Behind a servo motor's stator, this piece holds the brake and the rear shaft bearing. Sizes in mm, rearward from its front joint face; y is up.

- Stator spigot 70.94 x 3.7, with a 71 x 1.5 O-ring.
- Brake 68 across, from 4.3 to 31; three M3 screws from behind at radius 29.25, at 105°, 225° and 345°.
- Bearing 35 x 11, from 32.5 to 43.5: 114 N across, 286 N rearward, 106 N forward.
- Encoder plate 68 x 2.5, which clamps the bearing; three M3 screws at radius 23, at 30°, 150° and 270°.
- Rear joint at 43.5: cover bore 71.25, 4 deep, second O-ring, 3 wide key at the bottom.
- M4 tie screws at (22, 35.5), heads seated at 39.1; M4 cover screws at (-22, 35.5); both repeat every quarter turn.
- Receptacle on top at 22.5, seated at y = 42.3; foot 7.8 x 5.6; M2 plug screws at ±7 across, ±4.1 along.
- 80 square; 5.2 clear round bolts at radius 45, 45°.
- IP67; 20,000 yearly.

So many bores and pockets suit a die-casting in A380, turned at both ends and drilled in a jig. Four slides form the outside, so its sides need no draft along the motor.

A 4 mm web at 31 mm backs the brake and takes its three screws. The brake centres in a 68.2 mm bore only 5 mm long; ahead of it the cavity keeps its casting draft, which saves turning. Behind the web, a boss with a 3 mm wall holds the bearing, and a 1.5 mm shoulder takes the forward load.

The boss stops 0.15 mm short of the bearing's face, so the encoder plate bears on the ring and clamps it. The plate's 68.04 mm recess is bored in the same set-up as the bearing seat, which keeps the encoder true to the shaft.

Cores from the front hollow the lobes round the M4 screws, outside the seal. A notch in the rear spigot takes the cover's key.

CAD program (CadQuery, mm):

```python
"""Brake housing.

z = 0 is its front joint face, and z runs rearward. Sizes that end in _AT are measured from the motor's mounting face, 82.5 mm ahead of it.
"""

import math
import cadquery as cq

SQUARE = 80
CHANNEL_R, CHANNEL_LIP_R, CHANNEL_SPLAY = 5.2, 3, 6  # corner channels, which let a key reach the flange bolts
HOUSING_AT = 82.5
COVER_AT = 126
LOBE_X, LOBE_Y = 22, 35.5  # tie screws take one lobe of each corner, cover screws the other
M3_CLEAR = 3.4
M4_CLEAR = 4.5
PITCH = {2: 0.4, 3: 0.5, 4: 0.7, 5: 0.8}
STOCK = 0.5  # on the castings' machined faces
DIE_DRAFT = 1.7
CORE_DRAFT = 3.5
LEAD_IN, ROOT_R = 0.5, 0.6
REGISTER_D = 71
REGISTER_DEPTH = 4
SPIGOT_D, SPIGOT_H, SPIGOT_EDGE = REGISTER_D - 0.06, 3.7, 0.3
GLAND_D = 74.6
GLAND_DEPTH = 1.2
GLAND_EDGE = 0.2
BOLT_CIRCLE = 90
REAR_BEARING = (15, 35, 11, 21.4)
REAR_BEARING_AT = COVER_AT - REAR_BEARING[2]
SEAT_PLAY = 0.02  # H7 seats
BEARING_PROUD = 0.15  # the rear outer ring stands above its boss, so that the retainer clamps it and lies square on its ground face
BRAKE_D = 68
BRAKE_SEAT_AT = 113.5
BRAKE_SCREW_R = 29.25
BRAKE_SCREW_ANGLE = 105
TIE_HEAD_AT = 121.6
TIE_POCKET_X = 16.8
TIE_POCKET_Y = 31.2
TIE_POCKET_R = 5.3
CAVITY_D, BRAKE_SEAT_L, BRAKE_SEAT_PLAY = 70.2, 5, 0.2
WALL_END_AT, REAR_POCKET_D, REAR_BOSS_D, SHOULDER_D = 117.5, 67.2, 41, 30
RETAINER_R, RETAINER_ANGLE, LUG_D = 23, 30, 7.5
COVER_TAP_DEPTH, RETAINER_TAP_DEPTH = 10.5, 7
LOBE_CORE_D, LOBE_CORE_DRAFT = 6.2, 1.4  # each lobe is cored through, outside the seal
LOBE_TAIL, LOBE_TAIL_D = (19.5, 35.8), 5.8
BRAKE_PLUG_AT, SMALL_PAD, SMALL_PAD_H, SMALL_PAD_R = 105, (18.6, 13.4), 2.3, 2
SMALL_SCREWS, SMALL_TAP_DEPTH = (14, 8.2), 4
SOCKET_FOOT, SOCKET_TAIL, SOCKET_PLAY = (7.8, 5.6), 1.5, 0.4  # foot and shoulder are coated with sealant before they go in
BRAKE_FOOT_H = 7.8
COVER_KEY_W, COVER_KEY_PLAY, COVER_KEY_FROM = 3, 0.5, 2  # a key in the register and a notch in the spigot, behind the seal: the cover fits one way
RETAINER_D = 68
RETAINER_PLAY = 0.04


def slope(degrees):
    return math.tan(math.radians(degrees))


def polar(radius, angle, center=(0, 0)):
    return center[0] + radius * math.cos(math.radians(angle)), center[1] + radius * math.sin(math.radians(angle))


def circle_of(radius, count, first):
    return [polar(radius, first + k * 360 / count) for k in range(count)]


def pinwheel(x, y):
    return [(x, y), (-y, x), (-x, -y), (y, -x)]


def top_plane(x, y, z):
    """A plane on the receptacle side: its x runs across the motor, its y toward the front."""
    return cq.Plane(origin=(x, y, z), xDir=(1, 0, 0), normal=(0, 1, 0))


def level(z):
    return cq.Workplane("XY", origin=(0, 0, z))


TIE_SCREWS, COVER_SCREWS = pinwheel(LOBE_X, LOBE_Y), pinwheel(-LOBE_X, LOBE_Y)
BRAKE_SCREWS = circle_of(BRAKE_SCREW_R, 3, BRAKE_SCREW_ANGLE)
RETAINER_SCREWS = circle_of(RETAINER_R, 3, RETAINER_ANGLE)
SMALL_HOLES = [(i * SMALL_SCREWS[0] / 2, j * SMALL_SCREWS[1] / 2) for i in (-1, 1) for j in (-1, 1)]
BRAKE_PAD_Y = SQUARE / 2 + SMALL_PAD_H
HOUSING_L = COVER_AT - HOUSING_AT


def turned(points):
    """The solid that a half section of (radius, z) points sweeps about z."""
    return cq.Workplane("XZ").polyline(points).close().revolve(360, (0, 0, 0), (0, 1, 0))


def drafted(plane, size, radius, draft, start, end):
    """A rounded rectangle, true to size on the plane, that widens by the draft along the normal; it runs from start to end."""
    sections = []
    for z in (start, end):
        grow = z * slope(draft)
        section = cq.Sketch().rect(size[0] + 2 * grow, size[1] + 2 * grow).vertices().fillet(radius + grow)
        sections.append(section.moved(cq.Location(cq.Vector(0, 0, z))))
    return cq.Workplane(plane).placeSketch(*sections).loft()


def drill_depth(size, depth):
    return depth + 3 * PITCH[size]


def tapped_hole(size, depth):
    """A blind metric hole below z = 0, with its tapping drill's run-out and point."""
    core, deep = (size - PITCH[size]) / 2, drill_depth(size, depth)
    return turned([(0, 0), (size / 2, 0), (size / 2, -depth), (core, -depth), (core, -deep), (0, -deep - core / slope(59))]).val()


def frame(z, length):
    root = (BOLT_CIRCLE / 2 - CHANNEL_R / math.sin(math.radians(45 + CHANNEL_SPLAY))) / math.sqrt(2)
    lip = root - (SQUARE / 2 - root) * slope(CHANNEL_SPLAY)
    corners = zip(pinwheel(SQUARE / 2, lip), pinwheel(root, root), pinwheel(lip, SQUARE / 2))
    return (
        level(z)
        .polyline([point for corner in corners for point in corner])
        .close()
        .extrude(length)
        .edges("|Z")
        .filter(lambda e: abs(abs(e.Center().x) - abs(e.Center().y)) < 0.01)
        .fillet(CHANNEL_R)
        .edges("|Z")
        .filter(lambda e: max(abs(e.Center().x), abs(e.Center().y)) > SQUARE / 2 - 0.01)
        .fillet(CHANNEL_LIP_R)
    )


def register_profile(diameter, depth=REGISTER_DEPTH):
    """Half section of the gland and register that take a spigot, from the joint face at z = 0 inward."""
    r = diameter / 2
    return [(GLAND_D / 2, 0), (GLAND_D / 2, GLAND_DEPTH), (r + GLAND_EDGE, GLAND_DEPTH), (r, GLAND_DEPTH + GLAND_EDGE), (r, depth)]


def spigot_profile(face, high, inner):
    """Turned outline of a spigot on the joint face at z = face, from its bore outward."""
    r, top = SPIGOT_D / 2, face + high
    return [(inner, top), (r - SPIGOT_EDGE, top), (r, top - SPIGOT_EDGE), (r, face), (SQUARE * 0.7, face)]


def skimmed(profile, z):
    """What a tool takes off between a turned outline and the plane z."""
    return turned([*profile, (profile[-1][0], z), (profile[0][0], z)])


BRAKE_SEAT_Z, REAR_SEAT_Z, WALL_END_Z = BRAKE_SEAT_AT - HOUSING_AT, REAR_BEARING_AT - HOUSING_AT, WALL_END_AT - HOUSING_AT
BRAKE_SEAT_R, REAR_SEAT_R = (BRAKE_D + BRAKE_SEAT_PLAY) / 2, (REAR_BEARING[1] + SEAT_PLAY) / 2
HOUSING_FRONT = [*register_profile(REGISTER_D), (CAVITY_D / 2 - 0.6, REGISTER_DEPTH)]
HOUSING_REAR = spigot_profile(HOUSING_L, SPIGOT_H, REAR_POCKET_D / 2 - 1)
BRAKE_SEAT = [(BRAKE_SEAT_R + 0.3, BRAKE_SEAT_Z - BRAKE_SEAT_L - 0.5), (BRAKE_SEAT_R, BRAKE_SEAT_Z - BRAKE_SEAT_L + 0.5), (BRAKE_SEAT_R, BRAKE_SEAT_Z), (SHOULDER_D / 2, BRAKE_SEAT_Z)]
BOSS_FACE_Z, HOUSING_TOP, RECESS_R = HOUSING_L - BEARING_PROUD, HOUSING_L + SPIGOT_H, (RETAINER_D + RETAINER_PLAY) / 2
REAR_SEAT = [(RECESS_R + SPIGOT_EDGE, HOUSING_TOP), (RECESS_R, HOUSING_TOP - SPIGOT_EDGE), (RECESS_R, BOSS_FACE_Z),
             (REAR_SEAT_R + LEAD_IN, BOSS_FACE_Z), (REAR_SEAT_R, BOSS_FACE_Z - LEAD_IN), (REAR_SEAT_R, REAR_SEAT_Z), (SHOULDER_D / 2, REAR_SEAT_Z), (SHOULDER_D / 2, BRAKE_SEAT_Z - 1)]
LOBE_CORE_END = HOUSING_L - COVER_TAP_DEPTH
BRAKE_PLUG_Z = BRAKE_PLUG_AT - HOUSING_AT
BRAKE_PAD = top_plane(0, BRAKE_PAD_Y, BRAKE_PLUG_Z)


def housing_skin():
    spigot, face, end = SPIGOT_D / 2 + STOCK, HOUSING_L + STOCK, HOUSING_TOP + STOCK
    pad_root = cq.selectors.BoxSelector(
        (-SMALL_PAD[0], SQUARE / 2 - 0.1, BRAKE_PLUG_Z - SMALL_PAD[1]),
        (SMALL_PAD[0], SQUARE / 2 + 0.1, BRAKE_PLUG_Z + SMALL_PAD[1]),
        boundingbox=True,
    )
    return (
        frame(-STOCK, HOUSING_L + 2 * STOCK)
        .union(turned([(0, HOUSING_L), (spigot + 1, HOUSING_L), (spigot + 1, face), (spigot + 0.1, face), (spigot - 0.1, end), (0, end)]))
        .union(drafted(BRAKE_PAD, SMALL_PAD, SMALL_PAD_R, -CORE_DRAFT, -SMALL_PAD_H - 1, 0))
        .edges(pad_root)
        .fillet(ROOT_R)
    )


def lobe_cores():
    """The two of one side: round the screw, with a tail toward the middle of the side."""
    lobe = (LOBE_X, LOBE_Y)
    away = math.dist(LOBE_TAIL, lobe)
    heading = math.degrees(math.atan2(LOBE_TAIL[1] - LOBE_Y, LOBE_TAIL[0] - LOBE_X))
    spread = math.degrees(math.acos((LOBE_CORE_D - LOBE_TAIL_D) / 2 / away))
    core = cq.Workplane("XY")
    for z in (-STOCK, LOBE_CORE_END):
        head, tail = (size / 2 - (z + STOCK) * slope(LOBE_CORE_DRAFT) for size in (LOBE_CORE_D, LOBE_TAIL_D))
        core = (
            core.copyWorkplane(level(z))
            .moveTo(*polar(head, heading + spread, lobe))
            .threePointArc(polar(head, heading + 180, lobe), polar(head, heading - spread, lobe))
            .lineTo(*polar(tail, heading - spread, LOBE_TAIL))
            .threePointArc(polar(tail, heading, LOBE_TAIL), polar(tail, heading + spread, LOBE_TAIL))
            .close()
        )
    core = core.loft()
    return core.union(core.mirror("YZ"))


def housing_front_core():
    mouth, step, floor = -STOCK, BRAKE_SEAT_Z - BRAKE_SEAT_L, BRAKE_SEAT_Z - STOCK
    core = turned([(0, mouth), (CAVITY_D / 2, mouth), (CAVITY_D / 2 - (step - mouth) * slope(DIE_DRAFT), step), (BRAKE_SEAT_R - 0.35, step + 0.8),
                   (BRAKE_SEAT_R - 0.65, floor), (0, floor)])
    lobes = lobe_cores()
    for angle in (0, 90, 180, 270):
        core = core.union(lobes.rotate((0, 0, 0), (0, 0, 1), angle))
    return core


def rear_boss(top, draft):
    """The bearing's boss with the retainer's three lugs, which run into it with a radius of 2 at the top."""
    boss_r, lug_r, root_r = REAR_BOSS_D / 2, LUG_D / 2, 2
    a, b, c = boss_r + root_r, lug_r + root_r, RETAINER_R
    swing = math.degrees(math.acos((a**2 + c**2 - b**2) / (2 * a * c)))  # from a lug to the centre of its root radius, seen from the axis
    turn = math.degrees(math.acos((b**2 + c**2 - a**2) / (2 * b * c)))  # and from the axis to that centre, seen from the lug
    boss = cq.Workplane("XY")
    for z in (top, WALL_END_Z):
        grow = (top - z) * slope(draft)
        r, lug = boss_r + grow, lug_r + grow
        boss = boss.copyWorkplane(level(z)).moveTo(*polar(r, RETAINER_ANGLE - 120 + swing))
        for k, screw in enumerate(RETAINER_SCREWS):
            angle = RETAINER_ANGLE + k * 120
            boss = (
                boss.threePointArc(polar(r, angle - 60), polar(r, angle - swing))
                .tangentArcPoint(polar(lug, angle + 180 + turn, screw), relative=False)
                .threePointArc(polar(lug, angle, screw), polar(lug, angle + 180 - turn, screw))
                .tangentArcPoint(polar(r, angle + swing), relative=False)
            )
        boss = boss.close()
    return boss.loft()


def housing_rear_core():
    face, end, seat = HOUSING_L + STOCK, HOUSING_TOP + STOCK, REAR_SEAT_R - STOCK
    draft = CORE_DRAFT - 0.5
    floor_r = REAR_POCKET_D / 2 - (face - WALL_END_Z) * slope(draft)
    pocket = (
        turned([(0, WALL_END_Z), (floor_r, WALL_END_Z), (REAR_POCKET_D / 2, face), (0, face)])
        .cut(rear_boss(face, draft))
        .faces("<Z")
        .edges()
        .fillet(0.8)
    )
    # notch for the cover's key
    width, high = COVER_KEY_W + COVER_KEY_PLAY, SPIGOT_H + STOCK - COVER_KEY_FROM + COVER_KEY_PLAY
    grow = 2 * high * slope(CORE_DRAFT)
    notch = (
        cq.Workplane("XY", origin=(0, -SPIGOT_D / 2, HOUSING_L + COVER_KEY_FROM - COVER_KEY_PLAY))
        .rect(width, 5)
        .workplane(offset=high)
        .rect(width + grow, 5 + grow)
        .loft(ruled=True)
    )
    return (
        pocket
        .union(turned([(0, REAR_SEAT_Z + STOCK), (seat - 0.45, REAR_SEAT_Z + STOCK), (seat + 0.2, face), (REAR_POCKET_D / 2, face), (REAR_POCKET_D / 2 + 0.2, end), (0, end)]))
        .union(notch)
    )


def brake_socket_pocket():
    """Takes a receptacle's foot, and runs on into the room behind the wall."""
    foot = top_plane(0, BRAKE_PAD_Y - BRAKE_FOOT_H, BRAKE_PLUG_Z)
    return drafted(foot, [size + SOCKET_PLAY for size in SOCKET_FOOT], 1.5, CORE_DRAFT, -2 * SOCKET_TAIL, BRAKE_FOOT_H)


def housing_casting():
    side = SQUARE / 4
    tie_pocket = drafted("XY", (side, side), TIE_POCKET_R, DIE_DRAFT, 0, COVER_AT - TIE_HEAD_AT + STOCK).val()
    return (
        housing_skin()
        .copyWorkplane(level(TIE_HEAD_AT - HOUSING_AT))
        .pushPoints(pinwheel(TIE_POCKET_X + side / 2, TIE_POCKET_Y + side / 2))
        .cutEach(lambda loc: tie_pocket.moved(loc), True)
        .cut(housing_front_core())
        .cut(housing_rear_core())
        .cut(brake_socket_pocket())
    )


retainer_tap = tapped_hole(3, RETAINER_TAP_DEPTH)
small_tap = tapped_hole(2, SMALL_TAP_DEPTH)

housing = (
    housing_casting()
    .cut(skimmed([(SQUARE * 0.7, 0), *HOUSING_FRONT], -2))
    .cut(skimmed(HOUSING_REAR, HOUSING_TOP + 2))
    .cut(turned([(0, BRAKE_SEAT[0][1]), *BRAKE_SEAT, (0, BRAKE_SEAT_Z)]))
    .cut(turned([(0, HOUSING_TOP), *REAR_SEAT, (0, REAR_SEAT[-1][1])]))
    .copyWorkplane(level(HOUSING_TOP))
    .pushPoints(TIE_SCREWS)
    .hole(M4_CLEAR)
    .copyWorkplane(level(HOUSING_L))
    .pushPoints(COVER_SCREWS)
    .hole(4, COVER_TAP_DEPTH)  # M4, through to the core
    .copyWorkplane(level(BOSS_FACE_Z))
    .pushPoints(RETAINER_SCREWS)
    .cutEach(lambda loc: retainer_tap.moved(loc), True)
    .copyWorkplane(level(WALL_END_Z + 1))
    .pushPoints(BRAKE_SCREWS)
    .hole(M3_CLEAR, WALL_END_Z + 1 - BRAKE_SEAT_Z)
    .copyWorkplane(cq.Workplane(BRAKE_PAD))
    .pushPoints(SMALL_HOLES)
    .cutEach(lambda loc: small_tap.moved(loc), True)
)

result = housing
```
